Four-inch-class propeller, turning clockwise seen from above, for a racing quadcopter that crashes often.

It sits on a flat motor top 7.8 mm across. From the centre of that face a 1.5 mm pin stands 5 mm high, and two M2 threads lie 2.5 to either side of it. The threads are 3 deep and take M2 x 8 screws with heads 3.5 across. Nothing of the propeller may reach below the face. The next rotor's axis is 116.7 mm away and carries a propeller of the same size.

The motor gives 30 mN m at 27,000 rpm, where we want about 3 N of thrust. In a dive it reaches 31,000 rpm and 3.9 N. Crashed propellers are thrown away, so they must be cheap, and they should bend before they shatter. Count on 6,000 a year for new craft, plus spares.

A throwaway part with twisted blades belongs in an injection mould. PA6 is tough and flows well into thin edges. It softens markedly as it takes up moisture, so thrust should be tested on conditioned pieces.

Two blades make a disc of 100 mm, which leaves 16.7 to the neighbour. Blade angle falls from about 38 degrees at radius 17 to 21 at radius 35, a pitch of some 85 mm there. At 27,000 rpm that is 38 m/s, fast enough for racing. The chord is 12 mm at radius 17 and tapers toward the tip.

Thickness goes from 1.45 at radius 17 to 0.65 at the tip, with edges of 0.4. Toward the hub the blade swells to about 3 mm, because the pull of the spinning blade is greatest there.

The hub is an ellipse of 11.4 by 7.2, which leaves about 1 mm round the seats of the two screw heads. It is 5.8 high and so covers the pin. The pin's hole is 1.55, and the screw heads sink 0.5.

The part in CadQuery (millimetres):

```python
"""Propeller CW."""

import math
import cadquery as cq

CLEAR = 2.2  # hole for M2
PILOT_D = 1.5
PROP_D, PROP_HOLE_X = 100, 2.5
HUB_A, HUB_B, HUB_H, HUB_SINK_D, HUB_SINK, DRAFT = 5.7, 3.6, 5.8, 3.9, 0.5, 1
PILOT_HOLE = PILOT_D + 0.05
BLADE = [  # radius; y and z of the leading edge; y and z of the trailing edge; thickness. The root swells into the hub: at 31,000 rpm the blade pulls with 110 N, some 7.5 MPa where it leaves the hub, and bending adds to that
    (2.6, 2.4, 3.8, -3.0, 0.7, 3.2),
    (5, 1.9, 5.0, -2.8, 0.6, 3),
    (6.8, 2.3, 6.1, -3.0, 0.5, 2.6),
    (9.5, 3.3, 7.2, -3.4, 0.4, 2.1),
    (13, 4.4, 8.1, -4.1, 0.4, 1.7),
    (17, 4.9, 7.8, -4.6, 0.4, 1.45),
    (22, 5.1, 6.8, -4.7, 0.5, 1.25),
    (28, 5.0, 5.5, -4.4, 0.7, 1.05),
    (35, 4.4, 4.2, -3.9, 1.0, 0.9),
    (41, 3.8, 3.4, -3.6, 1.3, 0.8),
    (46, 3.2, 3.0, -3.3, 1.5, 0.7),
    (48.6, 2.6, 2.8, -3.1, 1.6, 0.7),
    (PROP_D / 2, 0.9, 2.5, -2.7, 1.7, 0.65)]
AEROFOIL = [(0, 0, 0), (0.2, 0.44, 0.36), (0.45, 0.83, 0.84), (0.7, 1, 0.97), (0.88, 0.83, 0.58), (0.97, 0.47, 0.17), (1, 0, 0)]  # shares of chord, thickness and camber, from the trailing edge
BLADE_EDGE, BLADE_CAMBER = 0.4, 0.04


def pairs(x, y):
    return [(x, y), (-x, y)]


def blade_line(row, side):
    """Points across the blade from the trailing to the leading edge: its back (side 1), its face (-1) or its middle (0)."""
    r, lead_y, lead_z, trail_y, trail_z, thick = row
    chord = math.hypot(lead_y - trail_y, lead_z - trail_z)
    upright, camber = chord / (lead_y - trail_y), BLADE_CAMBER * chord * min(1, r / HUB_A / 2) ** 2
    return [cq.Vector(r, trail_y + (lead_y - trail_y) * t, trail_z + (lead_z - trail_z) * t + camber * arch + side * upright * (BLADE_EDGE + (thick - BLADE_EDGE) * swell) / 2) for t, swell, arch in AEROFOIL]


def blade_skin(points):
    """Runs upright into the leading edge, which rounds the nose."""
    return cq.Edge.makeSpline(points, parameters=[1 - math.sqrt(1 - t) for t, _, _ in AEROFOIL])


def blade():
    sections = []
    for row in BLADE:
        back, face = blade_line(row, 1), blade_line(row, -1)
        sections.append(cq.Wire.assembleEdges([blade_skin(back), cq.Edge.makeLine(back[-1], face[-1]), blade_skin(face), cq.Edge.makeLine(face[0], back[0])]))
    return cq.Workplane(obj=cq.Solid.makeLoft(sections))


def make_propeller_ccw():
    lean = HUB_H / 2 * math.tan(math.radians(DRAFT))
    hub = (
        cq.Workplane("XY")
        .ellipse(HUB_A - lean, HUB_B - lean)
        .workplane(offset=HUB_H / 2)
        .ellipse(HUB_A, HUB_B)
        .workplane(offset=HUB_H / 2)
        .ellipse(HUB_A - lean, HUB_B - lean)
        .loft(ruled=True)
    )
    holes = (
        cq.Workplane("XY", origin=(0, 0, -HUB_H))
        .circle(PILOT_HOLE / 2)
        .pushPoints(pairs(PROP_HOLE_X, 0))
        .circle(CLEAR / 2)
        .extrude(3 * HUB_H)
    )
    # the sinks also clear the blade roots above the hub
    sinks = (
        cq.Workplane("XY", origin=(0, 0, HUB_H - HUB_SINK))
        .pushPoints(pairs(PROP_HOLE_X, 0))
        .circle(HUB_SINK_D / 2)
        .extrude(HUB_H)
    )
    return (
        hub.union(blade())
        .union(blade().rotate((0, 0, 0), (0, 0, 1), 180))
        .cut(holes)
        .cut(sinks)
    )


result = make_propeller_ccw().mirror("XZ")
```
